Middle segment of a gripper finger, 30 a year, for dry indoor use. Datum: upper axle, z up, x toward the back, y along the axle.
- It holds the 4 mm upper axle, removably, between neighbours at y ±9.5, with a nylon thrust washer, 4.1 x 6.5 x 0.5 mm, on each side. A rocker with a 4.2 mm radius sleeve turns there within y ±6.1; its heel must land at z -4.7, x 5.5 to 8.5, to end the tip's travel. A link at y 6.3 to 9.3 drives the rocker, pinned to it 8 mm from the axle.
- A link at y -6.3 to -9.3 keeps this segment upright through a 3 mm pin at (7.06, 3.76), with up to 610 N.
- A 3 mm thick link, y 1.6 to 4.6, runs down behind the axles.
- Lower axle at z -49: bushes 5.5 mm outside, 4 mm wide, from y ±9.5. The tip segment fits between; straight, its heels rest on the cheeks' back ends.
- A 4.2 mm spring at y -4 hooks on a 2 mm pin at (-0.5, -15).
- The tip's 3 mm pin is fitted from the side at (4.93, -42.7).
- A cover grips a body 31 mm wide, x -4.5 to 10.

The link that keeps the segment upright decides the top end. Its pin needs a long seat, so a rib 6 mm wide rises from the body to (7.06, 3.76). The link pulls 1.7 mm outside the rib: 610 x 1.7 / 2.65 = 391 MPa in a 3 mm pin, which a hardened one takes.

Next to the rib a slot lets the link at y 1.6 to 4.6 pass. It stops at y 4.8, so 1.3 mm of floor remains beside it for the rocker's heel to land on.

Below, the segment is a channel open to the back, with a 1.3 mm web and 2.5 mm cheeks that thicken to 6 mm round the bushes. Plain 3.2 mm holes through both cheeks let the tip's pin be fitted and driven out again.

The piece is milled from 7075-T6 from both sides, the back and the front, then anodised.

CAD program (CadQuery, mm):

```python
"""Second phalanx. Two ears and a rib for the parallel link above, a channel with two cheeks below. The rocker's heel lands beside the short link's way."""

import math
import cadquery as cq

LEAD = 0.3  # lead-in chamfer of the bush seats and the axle's hole
PRESS = 0.02
PIN_PRESS = 0.015
SLIP = 0.02
CORNER = 1.6
WIDE_CORNER = 2.6
PLAY, GLUE_GAP = 0.2, 0.05  # round what only has to pass, and in a bonded seat
SECOND = 49
CORE_BACK = 10
CORE_FRONT = -4.5
WEB_TOP = -3.2
WEB_END = 4.7
CHEEK_R = 4.5
HUB_R = 4.2
ROD_Y, FORK_Y, LINK_Y, CHEEK_Y = (1.6, 4.6), (0.1, 6.1), (6.3, 9.3), (9.5, 15.5)
CHEEK_WALL = 2.5
CHEEK_BOSS = 10
SLEEVE_ROOM, SLEEVE_ROOM_END = HUB_R + PLAY, 5.5  # for a rocker between two ears
HEAD_WALL = 6
CHEEK_CORNER = 1
LEVER = 8
TIP_LEVER_ANGLE = 52
LINK_ANGLE = 28
AXLE_D = 4
PIN_D = 3
EYE_R = 3.2
ANCHOR, ANCHOR_D = (-0.5, -15), 2  # the tip spring's pin in the second phalanx
FINGER_BEARING = (4, 5.5, 4)
WASHER = (4.1, 6.5, 0.5)
WASHER_SINK = 0.35


def polar(radius, angle, about=(0, 0)):
    return about[0] + radius * math.cos(math.radians(angle)), about[1] + radius * math.sin(math.radians(angle))


def span(pair):
    return pair[1] - pair[0]


LINK_PIN, TIP_PIN = polar(LEVER, LINK_ANGLE), polar(LEVER, TIP_LEVER_ANGLE)


def side_view(y):
    """Workplane at y with x to the right and z up; it extrudes toward -y."""
    return cq.Workplane("XZ", origin=(0, y, 0))


def back_view(x):
    """Workplane at x with y to the right and z up; it extrudes toward +x."""
    return cq.Workplane("YZ", origin=(x, 0, 0))


def hole(point, y, d, depth, lead=0.0):
    """A drill that enters the face at y and runs toward the middle plane."""
    drill = side_view(y).moveTo(*point).circle(d / 2).extrude(math.copysign(depth, y))
    if lead:
        mouth = cq.Vector(point[0], y, point[1])
        inward = cq.Vector(0, -math.copysign(1, y), 0)
        drill = drill.union(cq.Workplane(obj=cq.Solid.makeCone(d / 2 + lead, d / 2, lead, mouth, inward)))
    return drill


def tangent(centre, radius, corner, side):
    """Angle at which a line from the corner touches the circle; side is 1 where the belt arrives, -1 where it leaves."""
    dx, dy = corner[0] - centre[0], corner[1] - centre[1]
    return math.degrees(math.atan2(dy, dx) + side * math.acos(radius / math.hypot(dx, dy)))


def belted(plane, centre, radius, *corners):
    """The outline of a belt laid anticlockwise round a circle and then the corners."""
    start = tangent(centre, radius, corners[-1], 1)
    sweep = (tangent(centre, radius, corners[0], -1) - start) % 360
    outline = plane.moveTo(*polar(radius, start, centre)).threePointArc(
        polar(radius, start + sweep / 2, centre), polar(radius, start + sweep, centre)
    )
    for corner in corners:
        outline = outline.lineTo(*corner)
    return outline.close()


def channel(y0, y1, top, bottom, floor=WEB_TOP, corner=CORNER):
    """A pocket from the back of a phalanx."""
    return (
        back_view(floor)
        .center((y0 + y1) / 2, (top + bottom) / 2)
        .rect(y1 - y0, top - bottom)
        .extrude(CORE_BACK - floor + 1)
        .edges("|X")
        .fillet(corner)
    )


def open_channel(body, top, length):
    """Between two cheeks that end in bosses for the next axle's bearings."""
    thin, beyond = CHEEK_Y[1] - CHEEK_WALL, -length - 2 * CHEEK_R
    body = (
        body.cut(channel(-thin, thin, top, CHEEK_BOSS - length, corner=WIDE_CORNER))
        .cut(channel(-CHEEK_Y[0], CHEEK_Y[0], top, beyond))
        .cut(channel(-CHEEK_Y[0], CHEEK_Y[0], WEB_END - length, beyond, CORE_FRONT - 1))
    )
    for y in (-CHEEK_Y[1], CHEEK_Y[1]):
        body = body.cut(hole((0, -length), y, FINGER_BEARING[1] - PRESS, span(CHEEK_Y), LEAD))
    return body


def sleeve_room():
    """A pocket from the front, which leaves an ear on each side of the rocker."""
    return (
        back_view(SLEEVE_ROOM)
        .center(0, 2 * HUB_R - SLEEVE_ROOM_END)
        .rect(2 * LINK_Y[0], 4 * HUB_R)
        .extrude(CORE_FRONT - SLEEVE_ROOM)
        .edges("|X")
        .fillet(CORNER)
    )


def axle_hole(body):
    """The axle slips through all but the far ear, and is tight in that alone. A thrust washer lies in each side of the head."""
    for y in (-LINK_Y[1], LINK_Y[1]):
        body = body.cut(hole((0, 0), y, WASHER[1] + GLUE_GAP, WASHER_SINK))
    seat = LINK_Y[1] - WASHER_SINK
    return body.cut(hole((0, 0), seat, AXLE_D + SLIP, seat + FORK_Y[1], LEAD)).cut(
        hole((0, 0), seat, AXLE_D - PIN_PRESS, 2 * LINK_Y[1])
    )


front, back = (CORE_FRONT, -WEB_END), (CORE_BACK, -WEB_END)

core = belted(
    side_view(CHEEK_Y[1]), (0, -SECOND), CHEEK_R, (CORE_BACK, CHEEK_CORNER - SECOND), back, front
).extrude(2 * CHEEK_Y[1])
head = belted(side_view(LINK_Y[1]), (0, 0), HUB_R, front, (HUB_R, -WEB_END)).extrude(2 * LINK_Y[1])
rib = belted(
    side_view(-FORK_Y[0]), LINK_PIN, EYE_R, (HUB_R, LINK_PIN[1] + EYE_R), (HUB_R, -WEB_END), back
).extrude(span(FORK_Y))

phalanx = core.union(head).union(rib)
phalanx = phalanx.cut(sleeve_room())
phalanx = phalanx.cut(channel(-FORK_Y[0], ROD_Y[1] + PLAY, 2 * HUB_R, -WEB_END - 2 * HEAD_WALL))
phalanx = open_channel(phalanx, -WEB_END - HEAD_WALL, SECOND)
phalanx = axle_hole(phalanx)
phalanx = phalanx.cut(hole(LINK_PIN, -FORK_Y[1], PIN_D - PIN_PRESS, span(FORK_Y)))
phalanx = phalanx.cut(hole(ANCHOR, -CHEEK_Y[1], ANCHOR_D - PIN_PRESS, 2 * CHEEK_Y[1]))
# the tip lever's pin goes in here, and is driven out from the other side
phalanx = phalanx.cut(hole((TIP_PIN[0], TIP_PIN[1] - SECOND), -CHEEK_Y[1], PIN_D + PLAY, 2 * CHEEK_Y[1]))

result = phalanx
```
